A worn frame carries a 35 kg pack on the top piece of its spine, and this part joins the two. Heights are from the spine's top hinge. The spine piece offers a flat rear face 26 mm wide, from 10 to 67 mm up, with four M5 threads 7 mm either side of the middle at 23 and 56 mm. Below that face the spine stands 10 mm further forward, and the loaded part must not touch it. The pack's centre lies 150 mm behind the part, and its loops take 25 mm webbing at 38 mm pitch. It is used outdoors in rain and dust. We need 50 a year.

The pack pulls the top back and pushes the bottom forward with 343 N × 0.150 m = 51.5 N m. I put the two webbing rows 186 mm apart, at 56 and −130 mm, so each sees 277 N.

A flat plate does this without bends: 6.35 mm 7075-T6, laser-cut, drilled and anodised. The weakest section runs through the lower screws, 46 mm wide less two 5.5 mm holes. There 277 × 153 / 235 mm³ gives at most 180 MPa, well below yield.

The stem narrows to 24 mm as the moment falls, and a 12 × 56 mm window lightens its foot. The lower end should move less than 6 of the 10 mm; that is an estimate to be measured.

The slots are 27 × 6 mm. The top bar has four and leaves out the middle one, where the upper screws sit. The lower bar has three.

The model, in build123d:

```python
"""Pack mount."""

import math
from collections import namedtuple
from functools import cache
from build123d import *

BAR = 6.35
M4 = 4
M5 = 5
CLEAR = {M4: 4.5, M5: 5.5}
SPINE_EYE = 10.3
HEAD_SCREWS_X, YOKE_SCREWS_Z, PACK_SCREWS_Z = 7, (23, 37), (23, 56)
PACK_SLOT, PACK_PITCH, PACK_BAR, PACK_ROWS, PACK_STEM = (27, 6), 38, 20, (56, -130), (46, 24)
PACK_WINDOW = (12, 56, -90)  # in the foot of the stem: width, height, middle
LEFT, RIGHT = 1, -1
SIDES = (LEFT, RIGHT)
Bend = namedtuple("Bend", "parent axis angle radius start way length")
Blank = namedtuple("Blank", "form sketch lift thickness")


class Form:
    """Flats joined by rolled bends. A blank is drawn in the plane of flat 0, with the bends unrolled."""

    def __init__(self, plane):
        self.flats, self.bends = [plane.location], []

    def bend(self, point, normal, radius, parent=-1):
        """Adds the flat through point that faces normal. A negative radius bends outward."""
        parent %= len(self.flats)
        flat, normal = Plane(self.flats[parent]), Vector(normal).normalized()
        along, angle = flat.z_dir.cross(normal).normalized(), flat.z_dir.get_angle(normal)
        way = along.cross(flat.z_dir) * math.copysign(1, radius)
        centre = flat.origin - flat.z_dir * radius
        centre += way * ((normal.dot(Vector(point) - centre) - radius) / normal.dot(way))
        bend = Bend(parent, Axis(centre, along), angle, radius, flat.to_local_coords(centre + flat.z_dir * radius),
                    flat.to_local_coords(flat.origin + way), abs(radius) * math.radians(angle))
        self.bends.append(bend)
        self.flats.append(self.rolled(bend, bend.length))
        return self

    @classmethod
    def along(cls, points, radii):
        """Upright flats from point to point of a plan, facing to the right of the way."""
        points = [Vector(p) for p in points]
        ways = [(b - a).normalized() for a, b in zip(points, points[1:])]
        form = cls(Plane(points[0], ways[0], ways[0].cross(Vector(0, 0, 1))))
        for corner, before, after, radius in zip(points[1:], ways, ways[1:], radii):
            form.bend(corner, after.cross(Vector(0, 0, 1)), math.copysign(radius, before.cross(after).Z))
        return form

    def rolled(self, bend, run):
        """Where the blank lies, run mm into a bend."""
        turn = Location((0, 0, 0), bend.axis.direction, bend.angle * run / bend.length)
        return Pos(bend.axis.position) * turn * Pos(-bend.axis.position) * self.flats[bend.parent] * Pos(bend.way * -run)

    def spot(self, flat, point):
        """The place in the blank of a point on one of the flats."""
        local = Plane(self.flats[flat]).to_local_coords(Vector(point))
        return Vector(local.X, local.Y)

    def level(self, height, before, after):
        """The line in the blank that comes to lie at one height, from some mm before the first bend to some mm after the last."""
        first, last = self.bends[0], self.bends[-1]
        stations = [(bend, bend.length * part) for bend in self.bends for part in (0, 0.5, 1)]
        points = []
        for bend, run in [(first, -before), *stations, (last, last.length + after)]:
            place, point = self.rolled(bend, min(max(run, 0), bend.length)), bend.start + bend.way * run
            across = bend.way.cross(Vector(0, 0, 1))
            here, beside = ((place * Pos(p)).position.Z for p in (point, point + across))
            points.append(point + across * ((height - here) / (beside - here)))
        return points

    def zones(self, sketch):
        """The blank's faces on each flat, and in each bend."""
        def cut(faces, bend, run, keep):
            parts = [face.split(Plane(bend.start + bend.way * run, z_dir=bend.way), keep) for face in faces]
            return [face for part in parts if part for face in (part if isinstance(part, list) else [part])]

        flats, rolls = [sketch.faces()], []
        for bend in self.bends:
            past = cut(flats[bend.parent], bend, 0, Keep.TOP)
            flats[bend.parent] = cut(flats[bend.parent], bend, 0, Keep.BOTTOM)
            flats.append(cut(past, bend, bend.length, Keep.TOP))
            rolls.append(cut(past, bend, bend.length, Keep.BOTTOM))
        return flats, rolls

    def wrapped(self, edge, bend, lift):
        """An edge of the blank as it lies in a bend."""
        points = [edge @ (k / 16) + Vector(0, 0, lift) for k in range(17)]
        return Edge.make_spline([(self.rolled(bend, (p - bend.start).dot(bend.way)) * Pos(p)).position for p in points], parameters=list(range(17)))

    def drum(self, bend, lift):
        """The cylinder that a bend lies on."""
        reach = bend.way.cross(Vector(0, 0, 1000))
        line = Edge.make_line(bend.start - reach, bend.start + reach).moved(self.flats[bend.parent] * Pos(0, 0, lift))
        return Face.revolve(line.rotate(bend.axis, -5), bend.angle + 10, bend.axis)


def outline(corners):
    """A closed outline through corners (x, y, radius)."""
    with BuildSketch() as sketch:
        with BuildLine():
            FilletPolyline([c[:2] for c in corners], radius=[c[2] if len(c) > 2 else 0 for c in corners], close=True)
        make_face()
    return sketch.sketch


YOKE_HOLES, PACK_HOLES = ([(way * HEAD_SCREWS_X, z) for way in SIDES for z in rows] for rows in (YOKE_SCREWS_Z, PACK_SCREWS_Z))


def pack_mount_blank():
    """A stem between two bars, with slots for 25 mm webbing at the 38 mm pitch of pack loops."""
    (high, low), (wide, narrow), bar = PACK_ROWS, PACK_STEM, PACK_BAR / 2
    top, foot = 2.5 * PACK_PITCH, 1.5 * PACK_PITCH
    half = [(foot, low - bar, 6), (foot, low + bar, 6), (narrow / 2, low + bar, 10), (wide / 2, SPINE_EYE, 100), (wide / 2, high - bar, 10), (top, high - bar, 6), (top, high + bar, 6)]
    with BuildSketch() as sketch:
        add(outline(half + [(-x, z, r) for x, z, r in half[::-1]]))
        with Locations([(k * PACK_PITCH, high) for k in (-2, -1, 1, 2)] + [(k * PACK_PITCH, low) for k in (-1, 0, 1)]):
            RectangleRounded(*PACK_SLOT, 2, mode=Mode.SUBTRACT)
        with Locations((0, PACK_WINDOW[2])):
            RectangleRounded(*PACK_WINDOW[:2], 5, mode=Mode.SUBTRACT)
    return Blank(Form(Plane.XY), sketch.sketch, 0, BAR)


@cache
def make_pack_mount():
    with BuildPart() as mount:
        extrude(pack_mount_blank().sketch, BAR, dir=(0, 0, 1))
        with Locations(PACK_HOLES):
            Hole(CLEAR[M5] / 2)
    return mount.part


result = make_pack_mount()
```
